Background: a small petrol engine stands off from its mounting plate to leave room for the carburettor's controls. Four of these posts hold it.

- Distance from the plate's face to the engine's flange: 61.
- Posts at 36 to each side of the crankshaft's axis and 40 above and below it.
- The plate is 4 thick and the engine's flange 6. Both have 5.5 mm holes, reached only from their far sides.
- The engine, propeller and spinner weigh about 3.2 kg, centred some 90 behind the flange. Take 3.8 g, and 5 N m of peak torque.
- Vibration, heat and oil.
- 160 a year, all alike.

At 3.8 g all this weighs 119 N, 151 mm from the plate. That is 18 N m, or about 110 N of pull in each of two posts. Shear and torque add about 50 N sideways on a post. Even as a plain cantilever, that bends a 12 mm bar to only about 20 MPa.

So strength does not set the diameter. The thread does: 12 mm leaves 3.5 mm of metal round an M5 and a broad, square seat against both flanges.

Round 6061 bar is faced to 61 mm and tapped at each end, with 12 mm of thread over a drilled depth of 16. Screws come in through the plate and the flange from their far sides. They go into clean, dry threads with medium threadlocker, as nothing else keeps the engine from shaking them loose. Both ends are the same, so a post cannot be fitted the wrong way round. Edges are chamfered 0.5 mm and the part is anodised.

The model, in build123d:

```python
"""Engine standoff."""

from build123d import *

ADD = Mode.ADD
CUT = Mode.SUBTRACT
Z = Vector(0, 0, 1)
FIREWALL_Y = 1215
ENGINE_Y, MOUNT_T, ISOLATOR = 1300, 4, 20
STANDOFF_L = ENGINE_Y - FIREWALL_Y - ISOLATOR - MOUNT_T


def at(point, way=Z, x=None):
    """A place whose z points along way."""
    return Location(Plane(point, z_dir=way) if x is None else Plane(point, x_dir=x, z_dir=way))


def boss(places, d, z0, z1, mode=ADD):
    """A cylinder from z0 to z1 at each place."""
    places = [places] if isinstance(places, Location) else places
    add([Solid.make_cylinder(d / 2, abs(z1 - z0), Plane(p * Pos(0, 0, min(z0, z1)))) for p in places], mode=mode)


def bore(places, d, z0, z1):
    boss(places, d, z0, z1, CUT)


STANDOFF_D, STANDOFF_THREAD = 12, 12

with BuildPart() as standoff:
    boss(Pos(), STANDOFF_D, 0, STANDOFF_L)
    chamfer(standoff.edges().filter_by(GeomType.CIRCLE), 0.5)
    for end in (at((0, 0, 0), -Z), Pos(0, 0, STANDOFF_L)):
        bore(end, 5, -STANDOFF_THREAD, 0)
        bore(end, 4.2, -STANDOFF_THREAD - 4, 0)

result = standoff.part
```
